We need a hard end stop for a hydraulic piston, so that its return spring is never crushed. Measure from the ledge in the frame that carries the stop, z = 0.

The ledge lies in a 75.42 bore, 4 deep, with an R0.5 corner, and has a 63.5 hole through it. From z = 7 upward a 76 cylinder bore surrounds the stop; the cylinder is screwed down over it and must not touch. Inside, a 60.5 diameter spring moves up and down.

The piston's flat underside, 75 across, must come to rest at z = 23. If the user keeps pumping, it presses with 300 kN. The stop must stay put when the tool is turned over with the cylinder off. The space is dry and lightly greased. 2,000 a year.

The job is pure compression between two flat faces, so a plain ring will do. It is turned from tempered 42CrMo4 hollow bar and oiled.

The outside is 75.5 mm: 0.08 mm tight in the frame's bore, which holds the ring without a fastener, and 0.25 mm a side clear of the cylinder. The inside is 63.5 mm, flush with the hole below and 1.5 mm a side off the spring.

After its chamfers the top face runs from 64.5 to 74.5 mm, or 1,092 mm². 300 kN / 1,092 = 275 MPa, well inside what tempered bar carries. The lower face has 1,122 mm² and sees 267 MPa.

The ring is 23 mm high, which sets the end of the stroke directly. A 0.8 mm chamfer at the lower outside edge leads it into the press fit and clears the ledge's corner radius.

The part in FreeCAD (millimetres):

```python
"""Stop ring."""

import FreeCAD as App
import Part
from FreeCAD import Vector

BREAK = 0.5
STROKE = 19
BOSS_TOP = 258
LEDGE_Z = 230
SPRING_ROOM = 63.5
BORE = 76
ROOF = 30
PUNCH_Z = 109
STEM_L = 26
COLLAR_T = 5
RAM_Z, PISTON_T = PUNCH_Z + STEM_L + COLLAR_T, 20
RAM_L = BOSS_TOP + ROOF - RAM_Z
ROD_L = RAM_L - PISTON_T
SPRING_TOP = RAM_Z + ROD_L
STOP_D = BORE - 0.5
STOP_Z = LEDGE_Z - 4
STOP_H = SPRING_TOP - STROKE - STOP_Z


def turned(*outline):
    """Revolves an outline of (diameter, z) about Z."""
    points = [Vector(d / 2, 0, z) for d, z in outline]
    face = Part.Face(Part.makePolygon(points + points[:1]))
    return face.revolve(Vector(0, 0, 0), Vector(0, 0, 1), 360)


STOP_OUT = [(STOP_D - 1.6, 0), (STOP_D, 0.8), (STOP_D, STOP_H - BREAK), (STOP_D - 1, STOP_H)]
STOP_IN = [(SPRING_ROOM, 0), (SPRING_ROOM, STOP_H - 1.5), (SPRING_ROOM + 1, STOP_H)]

result = turned(*STOP_OUT, *STOP_IN[::-1])
Part.show(result)
```
